The left front corner of our radiator cover needs an upright. Two rails meet its inner edge and a side panel stands behind it.

Take heights from the floor and widths from the cover's left end. The shelf lies on top at 825 mm. The rails, 58 mm high and 18 mm thick, are flush with your front and centred at 125 and 796 mm. Each has a cam connector on its centreline, with dowel holes 18 mm above and below, all 9 mm behind the front. The side panel is 18 mm thick and flush with the left end. On its centreline it has cam connectors at 90, 410 and 730 mm and dowel holes at 154 and 666 mm.

The connectors' bolts have 11 mm of thread for a 5 mm hole. Dowels are 6 x 30 mm, and the neighbours' holes for them are 19 mm deep. Width may reach 70 mm. A child may pull the top, at 840 mm, forward with 150 N. No hole may show in front. Buyers paint or oil it; dry, heated room; 5,000 a year.

Two joints at right angles meet in this board: the rails on its inner edge, the side on its back. I use pine, ready for paint or oil, in the rails' own 58 x 18 mm section, crosscut to 825 mm and bored in a jig.

The inner edge has a 5 mm bolt hole between two 6 mm dowel holes at each rail. The back has three bolt holes and two dowel holes in a line 9 mm from the outer edge, on the middle of the side panel.

Every hole is 12 mm deep. That takes the bolt's 11 mm of thread, and those in the back still leave 6 mm of wood under the front face. The dowels stand out 18 mm, 1 mm less than the holes that receive them.

If the top side bolt alone resists the pull about the foot, it sees 150 x 840 / 730 = 173 N. I expect about 900 N of hold in pine, to be tested.

The model, in CadQuery:

```python
"""Left leg, lying flat: x runs up from the floor, y from mid-width towards the rails, and the back is at z = 0."""

import cadquery as cq

HEIGHT = 840
BOARD_W = 58  # leg and rails
FRAME_T = 18  # leg, rails and side panel
SHELF_T = 15  # shelf
EDGE_R = 1
FLOOR_GAP = 96
BOLT_PILOT, BOLT_PILOT_DEPTH = 5, 12
SIDE_CAM_ZS = (90, 410, 730)
DOWEL_D = 6
DOWEL_IN_LEG = 12
DOWEL_SPREAD = 36  # at the end of a rail
SIDE_DOWEL_ZS = (154, 666)
MID = FRAME_T / 2
LEG_L = HEIGHT - SHELF_T
RAIL_ZS = (FLOOR_GAP + BOARD_W / 2, LEG_L - BOARD_W / 2)
DOWEL_PAIR = (-DOWEL_SPREAD / 2, DOWEL_SPREAD / 2)

# Planed stock with its four long edges eased.
leg = (
    cq.Workplane("XY", origin=(0, 0, -FRAME_T))
    .box(LEG_L, BOARD_W, FRAME_T, centered=(False, True, False))
    .edges("|X")
    .fillet(EDGE_R)
)

# A bolt between two dowels for each rail, in one edge of the leg.
rail_edge = cq.Workplane("ZX", origin=(0, BOARD_W / 2, -MID))
leg = (
    leg.copyWorkplane(rail_edge)
    .pushPoints([(0, z) for z in RAIL_ZS])
    .hole(BOLT_PILOT, BOLT_PILOT_DEPTH)
    .copyWorkplane(rail_edge)
    .pushPoints([(0, z + y) for z in RAIL_ZS for y in DOWEL_PAIR])
    .hole(DOWEL_D, DOWEL_IN_LEG)
)

side_y = -(BOARD_W / 2 - MID)
side_face = cq.Workplane("XY")
leg = (
    leg.copyWorkplane(side_face)
    .pushPoints([(z, side_y) for z in SIDE_CAM_ZS])
    .hole(BOLT_PILOT, BOLT_PILOT_DEPTH)
    .copyWorkplane(side_face)
    .pushPoints([(z, side_y) for z in SIDE_DOWEL_ZS])
    .hole(DOWEL_D, DOWEL_IN_LEG)
)

result = leg
```
